Inside the forward tube of an underwater vehicle, one piece has to carry the electronics and take their heat to the wall. The tube's bore is 114.5 mm. Datum is the flat ring that your piece screws to, with distances forward of it and the tube's axis as centre.

- Fixing: two M3 threads in that ring, 51.9 mm either side and 8.2 mm up.
- Boards: a motor-drive board on the upper and the lower face, on four M3 screws at 33 and 97 mm, 29 mm either side. Soft pads lead their heat into your piece.
- Camera disc: seats at 111.5 mm, on M3 screws 31 mm either side and 8.5 mm up. It is steadied in rubber.
- Heat path to the tube: a gap pad on each side, 58 x 16 x 3 mm, to be lightly squeezed.

The bore narrows to 106 mm from 90 mm on, and to 102.4 mm from 100 mm on. The air is dry. 2,000 a year.

One folded sheet can be shelf, bracket and heat path at once. I use 2 mm 5052-H32, which bends on a 2 mm radius without cracking and conducts well. It is laser cut, so a board change needs no new tool.

The flat web lies on the tube's axis, with a drive board on each face. Two ears bend up at the rear for the ring's screws, and two tabs bend up in front for the camera disc. The tabs are drilled 4.2 mm for clinch nuts, because 2 mm of sheet is too thin for an M3 thread.

Two wings bend down at the sides, from 13 to 74 mm, so they end before the bore narrows. They lean 13 degrees to face the wall square, 54.7 mm from the axis. That leaves 2.55 mm at the pad's middle, and the 3 mm pad is squeezed. A 3 mm relief parts each wing from its ear, so the opposite bends don't tear.

The part in CadQuery (millimetres):

```python
"""Tray. x points aft from the ring's face, so distances forward of it are negative; z is up. SECTION_X, TRAY_X and BOARD_X alone count from the vehicle's middle."""

import cadquery as cq
from math import cos, radians, sin

CLEAR = {2.2: 2.5, 2.5: 2.9, 2.9: 3.2, 3: 3.4, 4: 4.5}  # clearance holes by screw size
SPIGOT_L = 19
SECTION_X = -112
END_SCREW_R = 52.5
TRAY_T, TRAY_W, TRAY_L, TRAY_BEND = 2, 76, 111.5, 2
TRAY_EAR, TRAY_EAR_H, TRAY_SCREW_ANGLE = (46.5, 55.3), 13.5, 9
TRAY_TAB = 24
DISC_SCREW = (31, 8.5)
CLINCH_D = 4.2
WING_X, WING_R, WING_LEAN, WING_PAD = (-74, -13), 54.7, 13, (58, 16, 3)  # a wing on each side leads the heat through a gap pad into the tube
BOARD_X = -186
BOARD_HOLES = ((-42, -29), (-42, 29), (22, -29), (22, 29))

TRAY_SCREWS = [(s * END_SCREW_R * cos(radians(TRAY_SCREW_ANGLE)), END_SCREW_R * sin(radians(TRAY_SCREW_ANGLE))) for s in (1, -1)]
TRAY_X = SECTION_X - SPIGOT_L
WING_Z = -TRAY_T / 2 - TRAY_BEND
WING_Y = (WING_R - TRAY_BEND - TRAY_T + WING_Z * sin(radians(WING_LEAN))) / cos(radians(WING_LEAN))  # the axis of a wing's bend
WING_L, WING_RELIEF = WING_PAD[1] + 1, 3


def tray_plan(ear_end, tab_end, wing_end):
    """The tray from above: two ears aft, two wings, two tabs forward, and the web set back between them."""
    back, notch, root = TRAY_BEND + TRAY_T + 1, WING_X[1] + WING_RELIEF, WING_Y - TRAY_T
    half = [(-back, TRAY_EAR[0]), (ear_end, TRAY_EAR[0]), (ear_end, TRAY_EAR[1]), (notch, TRAY_EAR[1]), (notch, root), (WING_X[1], root)]
    half += [(WING_X[1], wing_end), (WING_X[0], wing_end), (WING_X[0], TRAY_W / 2), (tab_end, TRAY_W / 2), (tab_end, TRAY_TAB), (back - TRAY_L, TRAY_TAB)]
    return half + [(x, -y) for x, y in half[::-1]]


def on_bend(r, angle):
    """The point (y, z) at radius r and an angle about the axis of a wing's bend."""
    return WING_Y + r * cos(radians(angle)), WING_Z + r * sin(radians(angle))


inner, outer = TRAY_BEND, TRAY_BEND + TRAY_T
middle = (90 - WING_LEAN) / 2
wing = (
    cq.Workplane("YZ", origin=(WING_X[0], 0, 0))
    .moveTo(*on_bend(outer, 90))
    .threePointArc(on_bend(outer, middle), on_bend(outer, -WING_LEAN))
    .polarLine(WING_L, -90 - WING_LEAN)
    .polarLine(TRAY_T, 180 - WING_LEAN)
    .lineTo(*on_bend(inner, -WING_LEAN))
    .threePointArc(on_bend(inner, middle), on_bend(inner, 90))
    .close()
    .extrude(WING_X[1] - WING_X[0])
)

channel = (
    cq.Workplane("XY", origin=(-TRAY_L / 2, 0, -TRAY_T / 2))
    .box(TRAY_L, 2 * TRAY_EAR[1], TRAY_EAR_H + TRAY_T / 2, centered=(True, True, False))
    .edges("|Y and <Z")
    .fillet(TRAY_BEND + TRAY_T)
)
hollow = (
    cq.Workplane("XY", origin=(-TRAY_L / 2, 0, TRAY_T / 2))
    .box(TRAY_L - 2 * TRAY_T, 2 * TRAY_EAR[1] + 2, TRAY_EAR_H, centered=(True, True, False))
    .edges("|Y and <Z")
    .fillet(TRAY_BEND)
)
plan = (
    cq.Workplane("XY", origin=(0, 0, -TRAY_EAR_H))
    .polyline(tray_plan(0, -TRAY_L, WING_Y))
    .close()
    .extrude(2 * TRAY_EAR_H)
)

end_holes = cq.Workplane("YZ").pushPoints(TRAY_SCREWS).circle(CLEAR[3] / 2).extrude(-TRAY_T)
disc_holes = (
    cq.Workplane("YZ", origin=(-TRAY_L, 0, 0))
    .pushPoints([(s * DISC_SCREW[0], DISC_SCREW[1]) for s in (1, -1)])
    .circle(CLINCH_D / 2)
    .extrude(TRAY_T)
)
board_holes = (
    cq.Workplane("XY")
    .pushPoints([(BOARD_X - TRAY_X + x, y) for x, y in BOARD_HOLES])
    .circle(CLEAR[3] / 2)
    .extrude(TRAY_T, both=True)
)

result = (
    channel.cut(hollow)
    .intersect(plan)
    .union(wing)
    .union(wing.mirror("XZ"))
    .cut(end_holes)
    .cut(disc_holes)
    .cut(board_holes)
)
```
